Each oar of a toy boat is steered by this short link, which is fixed on the oar's rod and pinned to a swinging rocker. The rod is a hexagon 5.3 mm over corners, with a corner square to the link's length; 16 mm from it is the rocker's pin, whose fixed end is a hexagon 4.55 mm over corners that jams in a round hole. Sleeves on the rod leave 5.5 mm for the link, the oar's weight turns it with up to 3 N·mm, a further pin hole on the far side of the rod is useful for other models, and the kit uses 200,000 a year in and around water.

Force hardly matters here: 3 N·mm over 16 mm is 0.19 N at the pin. What matters is that the link does not slip on the rod, because the blade's angle depends on it. The socket is a hexagon with its corners cut back to a 5.25 mm circle. The flats key the rod, and the corners grip it.

The link is 5.5 mm thick to fill the gap between the sleeves. Its outline swells to 4.2 mm radius round the rod, which leaves about 1.5 mm of wall at the corners, and narrows to 3.5 mm round the 4.5 mm holes. The spare hole sits 6 mm beyond the rod, as close as a wall of about 1.4 mm allows.

Between rod and rocker pin the back is cored to a 1.4 mm skin, which saves weight that the drive must lift. It is ABS from a plain two-plate mould.

CAD program (CadQuery, mm):

```python
"""Coupler link."""

import math
import cadquery as cq

DRAFT = 1.0
NIP = 0.05
RIB_GAP = 0.05
HOLE = 4.5
LINK_T = 5.5
SKIN = 1.4
EDGE_R = 0.5
ROD_D = 5.3
COUPLER_L, COUPLER_NOSE, COUPLER_R = 16.0, 5.8, (3.5, 4.2)


def polar(r, angle, at=(0, 0)):
    return (at[0] + r * math.cos(math.radians(angle)), at[1] + r * math.sin(math.radians(angle)))


def both_sides(points):
    """A symmetric outline's corners from those of its right half."""
    return [*points, *((-x, y) for x, y in points[::-1])]


def hex_socket(d, depth):
    """Keys a hexagon by its flats, and grips its corners."""
    grip = cq.Workplane("XY").circle((d - NIP) / 2).extrude(depth)
    return cq.Workplane("XY").polygon(6, d + RIB_GAP).extrude(depth).intersect(grip)


def lead_in(d, size=0.3):
    """Chamfers the mouth of a hole that starts at z = 0 and runs up."""
    return cq.Workplane("XY").circle(d / 2 + size).extrude(2 * size, taper=45)


def coupler_outline():
    small, large = COUPLER_R
    nose, tail = (math.degrees(math.asin((large - small) / d)) for d in (COUPLER_NOSE, COUPLER_L))
    right = [polar(small, -nose, (0, -COUPLER_NOSE)), polar(large, -nose), polar(large, tail), polar(small, tail, (0, COUPLER_L))]
    a, b, c, d, e, f, g, h = both_sides(right)
    return (
        cq.Workplane("XY")
        .moveTo(*a)
        .lineTo(*b)
        .threePointArc((large, 0), c)
        .lineTo(*d)
        .threePointArc((0, COUPLER_L + small), e)
        .lineTo(*f)
        .threePointArc((-large, 0), g)
        .lineTo(*h)
        .threePointArc((0, -COUPLER_NOSE - small), a)
        .close()
    )


ends = [(0, -COUPLER_NOSE - 0.2), (0, COUPLER_L)]

corners = both_sides([(2.8, 4), (2.4, COUPLER_L - 3.5)])
recess = cq.Sketch().polygon([*corners, corners[0]]).vertices().fillet(0.6)

link = coupler_outline().extrude(LINK_T, taper=DRAFT).faces(">Z").edges().fillet(EDGE_R)
link = link.cut(cq.Workplane("XY").placeSketch(recess).extrude(LINK_T - SKIN, taper=DRAFT))
link = link.cut(hex_socket(ROD_D, LINK_T)).cut(lead_in(ROD_D - 0.3))
link = (
    link.faces(">Z")
    .workplane(origin=(0, 0, 0))
    .pushPoints(ends)
    .cskHole(HOLE, HOLE + 2 * 0.2, 90)
)

result = link
```
